A tilting camera hangs under a drone's nose, with its video board behind it. This piece holds both; 100,000 a year.

Origin on the tilt axis at mid-width: y to the tail, z up.

- Body's underside: z 2.7, front edge y 10.1; a deeper belly starts at y 37.6. It offers bosses bored 1.35 at (±12, 31.6), locating holes of 1.8 at (±15.5, 13.0), and a cable hatch of 10 × 6 at (−3.3, 25.1).
- Body screws at (±14.7, 18.1) must stay reachable from below, head wells 3.7 mm.
- Camera: sweeps 7.2 mm radius behind its axis. A 5 mm flex leaves its back.
- Camera's side discs: 14 mm across, outer faces x ±15, bored 1.1 at the centre. Each has a tab, 2 wide and 1 high, at the rim, 30° forward of upright. Friction rings push them outward.
- Video board: 25 × 15 × 0.8, sheds 1 W.
- Ground: z −13.6.

The video board needs a closed box and the camera needs two arms, and both hang from the same underside, so they are one ABS injection moulding.

The box is a tub with 1.1 mm walls, 41 mm wide at the top and narrower below. Its floor is at z −7.9, 5.7 mm off the ground. A bulkhead behind the camera shuts off the board, with a notch for the flex. Five slots in the floor let the board's heat out, and two holes lead a driver to the body screws.

Two pins on the rim enter the body's locating holes, and two screws near the rear hold the mount.

Ahead of the tub, a bracket 1.25 mm thick stands outside each disc. It is thin enough to spring a little, and that keeps the friction rings pressed. A notch takes the disc's tab so that it can't turn, and a raised collar sinks the screw's head. Slides in the mould form the brackets' outer faces.

The model, in CadQuery:

```python
"""Camera mount, drawn where it sits in the drone: the tilt axis, the brief's origin, lies at y = -64.6, z = 8.6 here."""

import math
import cadquery as cq

WALL = 1.1
DRAFT = 1.0
FINE_DRAFT = 0.5  # ribs, bores and guides
COVE = WALL / 2  # radius of the inside corners between walls
SMALL_CLEAR = 1.6
SMALL_WELL = 3.1
LARGE_CLEAR = 1.9
LARGE_WELL = 3.7
CAMERA_Y, CAMERA_Z, TILT = -64.6, 8.6, 60
SHELL_FRONT = -54.5
SHELL_Z = 11.3
BELLY_FRONT = -27
BODY_SCREWS = [(side * x, y) for x, y in ((14.7, -46.5), (21.3, 22)) for side in (-1, 1)]
VENT_W, VENT_L, VENT_PITCH = 1.6, 9, 4
FLEX_W = 5
DISC_R, DISC_X, DISC_T, DISC_TAB = 7, 11, 4, 2
BRACKET_R, BRACKET_T, KNOB_R, KNOB_T = 6.3, 1.25, 4.1, 1.2
BRACKET_X = DISC_X + DISC_T
MOUNT_HALF, MOUNT_FOOT_HALF, MOUNT_Z, MOUNT_FRONT, MOUNT_REAR = 20.5, 17.9, 0.7, -58.2, BELLY_FRONT - COVE - 0.05
MOUNT_SCREWS, MOUNT_PINS, MOUNT_PIN_D = [(-12, -33), (12, -33)], [(-15.5, -51.6), (15.5, -51.6)], 1.6
MOUNT_SCREW_Z = SHELL_Z - 2.5
VIDEO_W = 25
VIDEO_L = 15
VIDEO_Y = -44.5
VIDEO_Z = 3.2


def lean(height, draft=DRAFT):
    return abs(height) * math.tan(math.radians(draft))


def pad(xs, ys, z0, z1, draft=DRAFT):
    """A rib, block or pocket that spans xs and ys at z0 and narrows toward z1."""
    (x0, x1), (y0, y1) = sorted(xs), sorted(ys)
    plane = cq.Plane(((x0 + x1) / 2, (y0 + y1) / 2, z0), (1, 0, 0), (0, 0, z1 - z0))
    return cq.Workplane(plane).rect(x1 - x0, y1 - y0).extrude(abs(z1 - z0), taper=draft)


def posts(places, d, z0, z1, draft=FINE_DRAFT):
    """Bosses or holes that are d across at z0 and narrow toward z1, above it."""
    return cq.Workplane("XY", origin=(0, 0, z0)).pushPoints(places).circle(d / 2).extrude(z1 - z0, taper=draft)


def span(width, centre=0):
    return centre - width / 2, centre + width / 2


def mount_tub(inset, front):
    slope = (MOUNT_HALF - MOUNT_FOOT_HALF) / (SHELL_Z - MOUNT_Z)
    foot, half = MOUNT_FOOT_HALF - inset * (1 - slope), MOUNT_HALF - inset
    return (
        cq.Workplane("XZ", origin=(0, MOUNT_REAR, 0))
        .polyline([(foot, MOUNT_Z + inset), (half, SHELL_Z), (-half, SHELL_Z), (-foot, MOUNT_Z + inset)])
        .close()
        .extrude(MOUNT_REAR - front)
        .edges("|Y")
        .edges("<Z")
        .fillet(max(1.6 - inset, COVE + 0.1))
        .intersect(pad(span(60), (front, MOUNT_REAR - inset), SHELL_Z, 0))
    )


floor = MOUNT_Z + WALL

bracket_notch = (
    cq.Workplane("YZ", origin=(BRACKET_X - 0.1, CAMERA_Y, CAMERA_Z))
    .transformed(rotate=(0, 0, 90 + TILT / 2))
    .pushPoints([(DISC_R, 0)])
    .rect(2 * (WALL + 0.4), DISC_TAB + 0.1)
    .extrude(2)
)
bracket_arm = (
    cq.Workplane("YZ", origin=(BRACKET_X - 0.1, 0, 0))
    .polyline([
        (CAMERA_Y, CAMERA_Z - BRACKET_R),
        (MOUNT_FRONT, floor - 0.5),
        (SHELL_FRONT + 0.5, floor - 0.5),
        (SHELL_FRONT + 0.5, SHELL_Z),
        (CAMERA_Y, SHELL_Z),
    ])
    .close()
    .extrude(2)
)
knob = (
    cq.Workplane("YZ", origin=(BRACKET_X + 1, CAMERA_Y, CAMERA_Z))
    .circle(KNOB_R)
    .extrude(BRACKET_T + KNOB_T - 1, taper=15)
)
knob_well = cq.Solid.makeCone(
    SMALL_WELL / 2 - lean(KNOB_T),
    SMALL_WELL / 2,
    KNOB_T,
    cq.Vector(BRACKET_X + BRACKET_T, CAMERA_Y, CAMERA_Z),
    cq.Vector(1, 0, 0),
)
knob_hole = cq.Workplane("YZ", origin=(BRACKET_X - 1, CAMERA_Y, CAMERA_Z)).circle(SMALL_CLEAR / 2).extrude(3)
bracket = (
    cq.Workplane("YZ", origin=(BRACKET_X - 0.1, CAMERA_Y, CAMERA_Z))
    .circle(BRACKET_R)
    .extrude(2)
    .cut(bracket_notch)
    .union(bracket_arm)
    .intersect(pad((BRACKET_X - lean(CAMERA_Z, FINE_DRAFT), BRACKET_X + BRACKET_T), span(200), 0, 20, FINE_DRAFT))
    .union(knob)
    .cut(cq.Workplane(obj=knob_well))
    .cut(knob_hole)
)

# a bulkhead behind the camera divides the room
room = (
    mount_tub(WALL, MOUNT_FRONT - 1)
    .cut(pad(span(50), (SHELL_FRONT, SHELL_FRONT + 1.3), MOUNT_Z, SHELL_Z, FINE_DRAFT))
)
room = (
    room.faces()
    .filter(lambda f: abs(f.normalAt().y) > 0.9 and f.Center().y > SHELL_FRONT - 1)
    .edges()
    .filter(lambda e: e.Center().z < SHELL_Z - 0.01)
    .fillet(COVE)
)

mount = (
    mount_tub(0, MOUNT_FRONT)
    .cut(room)
    .cut(pad(span(FLEX_W + 3), span(5, SHELL_FRONT), SHELL_Z, floor + 0.6))  # notch for the camera's flex
    .cut(pad(span(2 * BRACKET_X - 0.4), (MOUNT_FRONT - 1, SHELL_FRONT), 0, floor + COVE, 0))
    .union(bracket)
    .union(bracket.mirror("YZ"))
)

# inside
mount = (
    mount.union(posts(MOUNT_SCREWS, LARGE_WELL + 2.2, floor, SHELL_Z))
    .cut(posts(MOUNT_SCREWS, LARGE_WELL, MOUNT_Z, MOUNT_SCREW_Z))
    .cut(posts(MOUNT_SCREWS, LARGE_CLEAR, MOUNT_Z, SHELL_Z, 0))
)
for x, y in MOUNT_PINS:
    mount = mount.union(pad(span(2, x), (SHELL_FRONT + 0.5, y + 1), floor, SHELL_Z, FINE_DRAFT))
    mount = mount.union(
        pad(span(1.1, math.copysign(VIDEO_W / 2 - 1.5, x)), span(VIDEO_L - 3, VIDEO_Y), floor, VIDEO_Z)
    )
mount = mount.union(posts(MOUNT_PINS, MOUNT_PIN_D, SHELL_Z, SHELL_Z + 1.4, 5))

vents = (
    cq.Workplane("XY", origin=(0, VIDEO_Y, MOUNT_Z))
    .rarray(VENT_PITCH, 1, 5, 1)
    .slot2D(VENT_L + 2, VENT_W, 90)
    .extrude(WALL)
)
mount = mount.cut(vents)
# for the front body screws and their driver
mount = mount.cut(posts(BODY_SCREWS[:2], LARGE_WELL, MOUNT_Z, floor, 0))

result = mount
```
